Twelve of these shafts a year turn the tail flaps of an underwater vehicle. Distances run outward from the actuator's front face. The actuator has a 24.1 mm square socket, 30 mm deep, with its floor 51 mm behind the face, and a plain bush of 30.25 mm bore in the last 20 mm before it.

The flap is solid polyethylene, 52 mm thick at the hinge. It starts at 180 mm, has a round bore of 30.1 mm down to 431 mm, and turns on a pivot at its far end, 750 mm out. At full speed it takes 1.1 kN, centred at 470 mm, and 140 Nm of torque; the actuator can reach 285 Nm. The plastic should see no more than 15 MPa. The shaft runs wet in sea water.

The soft flap decides how the torque gets across. I pin the shaft to it with 8 mm cross pins that stand out 10 mm on each side. With six pins, 285 Nm over a 40 mm arm is 1.2 kN at each pin end, or 14.8 MPa on the plastic. Five would exceed the limit.

The shaft is 30 mm bright bar in 316, which runs in the bush as it is. A 24 mm square is milled on its inner 30 mm; its corners keep the bar's round. In shear it sees 49 MPa at 140 Nm, and 99 MPa at the actuator's peak, still below yield.

The actuator's end carries about 0.4 kN, which bends the shaft with 89 Nm at the first pin, 34 MPa. The pins run along the flap's chord, so their holes lie where bending hardly stresses the bar. The shaft ends at 430 mm, just short of the bore's floor.

CAD program (FreeCAD, mm):

```python
"""Flap stock."""

import FreeCAD as App
import Part
from FreeCAD import Vector

STOCK = 30
SQUARE = 24
SOCKET = 30
STOCK_FOOT = -50.5
FIN_SERVO_R = 365
FLAP_ROOT = 545
FLAP_PINS = range(575, 776, 40)
FLAP_SOCKET = 250
DOWEL_GRIP = 0.03
X = Vector(1, 0, 0)
Z = Vector(0, 0, 1)


def dowelled(at, along, d, depth):
    """A hole that is reamed under size, to grip a dowel."""
    return Part.makeCylinder((d - DOWEL_GRIP) / 2, depth + 2, at - along * 2, along)


def turned(d, z0, z1, lead=0.5):
    """A piece turned about Z, with a lead-in chamfer on each outer corner."""
    piece = Part.makeCylinder(d / 2, z1 - z0, Vector(0, 0, z0))
    rims = [e for e in piece.Edges if isinstance(e.Curve, Part.Circle)]
    return piece.makeChamfer(lead, rims)


def square_end():
    """The four flats of a stock, which plug into the actuator's socket."""
    flat = Part.makeBox(STOCK - SQUARE / 2, 2 * STOCK, SOCKET + 1, Vector(SQUARE / 2, -STOCK, STOCK_FOOT - 1))
    return [flat.rotated(Vector(0, 0, 0), Z, turn) for turn in (0, 90, 180, 270)]


holes = [dowelled(Vector(STOCK / 2, 0, r - FIN_SERVO_R), -X, 8, STOCK + 6) for r in FLAP_PINS]

stock = turned(STOCK, STOCK_FOOT, FLAP_ROOT + FLAP_SOCKET - FIN_SERVO_R)
result = stock.cut(square_end()).cut(holes).removeSplitter()
Part.show(result)
```
